A field rover's lower suspension arm holds the wheel carrier by two eyes, one at each side; the other eye fixes the arm sideways, and this one must let it float by at least 2 mm either way, as the welded arm never comes out quite true. It swings on a 12 mm pin in a space 24 mm long, in two plastic bushes that are 14 mm outside and 9 mm long, 1 mm of which is a flange 20 mm in diameter. A steel plate 9.5 mm thick reaches it from the arm, ending 15.9 mm from the pin's axis, and brings up to 0.9 kN; 12 a year, in wet soil.

Length is the main choice. The two bushes reach 8 mm into the bore from each end, so anything under 16 mm would make them meet. At 17.2 mm they stay 1.2 mm apart. With both flanges the eye takes 19.2 of the 24 mm, which leaves 4.8 mm, or 2.4 mm of float either way.

The outside is 31.75 mm, so the plate's end just touches it. That leaves a wall of nearly 9 mm round the 14 mm bore, thick enough to take the plate's weld on one side without closing the bore badly. What distortion remains is reamed out after welding, in line with the opposite eye.

The bushes see 900 / (2 x 9 x 12) = 4.2 MPa, which is low for plastic. The eye is turned from S235 bar, with chamfers inside that lead the bushes in, and is powder-coated with the arm.

CAD program (build123d, mm):

```python
"""Free wing eye."""

from build123d import *

BUSH_D = 14
BUSH_T = 1
EYE_FLOAT = 4  # one eye of each pair locates the wishbone; the other is so much shorter, and takes up what welding draws
WING_EYE_D = 31.75
FORK_TOP, WING_PIN, END_PLAY = 78, 24, 0.8
TIP_EYE_L, WING_EYE_L = (room - 2 * BUSH_T - END_PLAY for room in (FORK_TOP, WING_PIN))


def broken(outline):
    """(diameter, z) corners as (radius, z) points; a third number is that corner's chamfer."""
    corners, points = [Vector(c[0] / 2, c[1]) for c in outline], []
    for k, (row, here) in enumerate(zip(outline, corners)):
        sides = [here + (corners[(k + way) % len(corners)] - here).normalized() * row[2] for way in (-1, 1)] if len(row) > 2 else [here]
        points += [(p.X, p.Y) for p in sides]
    return points


def outline_of(points, plane=Plane.XY, radius=0):
    """A closed sketch through the points, with its corners rounded."""
    with BuildSketch(plane, mode=Mode.PRIVATE) as sketch:
        with BuildLine():
            Polyline(*points, close=True)
        make_face()
        if radius:
            fillet(sketch.vertices(), radius)
    return sketch.sketch


def half_section(outline):
    """The sketch that a turned piece is revolved from."""
    return outline_of(broken(outline), Plane.XZ)


def eye_section(length, d, bore=BUSH_D):
    return [(bore, -length / 2, 0.5), (d, -length / 2, 1), (d, length / 2, 1), (bore, length / 2, 0.5)]


WING_EYE, FREE_WING_EYE = (eye_section(length, WING_EYE_D) for length in (WING_EYE_L, WING_EYE_L - EYE_FLOAT))

with BuildPart() as eye:
    revolve(half_section(FREE_WING_EYE), Axis.Z)

result = eye.part
```
